A sliding door on a milling machine has a large stepped window, and this part is the dark border that lies between the door's flat sheet and the pane behind it. Measured from the window's lower left corner, the opening spans 1,364 x 1,134 mm. Its lower edge rises by 69 mm at the right, between x = 973 and 1,067, and its upper edge drops by 72 mm at the left, between x = 489 and 389. The pane weighs 40 kg, measures 1,408 x 1,178 mm and overlaps that span by 22 mm all round. It is bonded on, and the bond must not be seen from outside. The operator needs a rectangular view of at least 1,150 x 780 mm. Coolant splashes the inside. Twelve are made a year.

The part carries the pane through two glued faces and needs no folds, so it is a flat frame of 2 mm DC01, laser-cut and coated dark.

Outside it measures 1,420 x 1,190 mm. That is 28 mm beyond the opening's span on every side for the bond to the door, and 6 mm beyond the pane, so the pane's edge is fully backed.

The view inside is 1,313 x 883 mm with 4 mm corners. A plain rectangle fits within the stepped opening: its left edge follows the opening's, and its lower and upper edges lie clear of both steps. The borders are 28 mm at the left, 79 at the right, 151 below and 156 above. The wide ones cover the steps and give the heavy pane most of its bonding area.

The part in OpenSCAD (millimetres):

```openscad
// Right window frame, seen from outside. x counts from the machine's centre line, and y up the leaning door from the lower edge of its flat sheet:
// the window's lower left corner is at (-20, 134). z = 0 is the face glued to the door; the pane lies toward -z.

$fn = 96;

SKIN = 2;
LEAN = 10;
DOOR_FACE_LOW = 708;
WINDOW = [[-20, 840], [953, 840], [1047, 908], [1344, 908], [1344, 1957], [469, 1957], [369, 1886], [-20, 1886]];
SIGHT = [-20, 1293];
SIGHT_Z = [961, 1831];
eps = 0.01;

function up_door(z) = (z - DOOR_FACE_LOW) / cos(LEAN);

// A rounded rectangle between two opposite corners.
module rounded(low, high, radius) {
    translate(low + [radius, radius])
        offset(r = radius)
            square(high - low - 2 * [radius, radius]);
}

// The window's bounding rectangle with a lap all round.
module window_size(lap, radius) {
    xs = [for (p = WINDOW) p[0]];
    ys = [for (p = WINDOW) up_door(p[1])];
    rounded([min(xs) - lap, min(ys) - lap], [max(xs) + lap, max(ys) + lap], radius);
}

// The black border between the door's face and the pane.
module window_frame() {
    difference() {
        translate([0, 0, -SKIN])
            linear_extrude(SKIN)
                window_size(28, 10);
        translate([0, 0, -SKIN - eps])
            linear_extrude(SKIN + 2 * eps)
                rounded([SIGHT[0], up_door(SIGHT_Z[0])], [SIGHT[1], up_door(SIGHT_Z[1])], 4);
    }
}

window_frame();
```
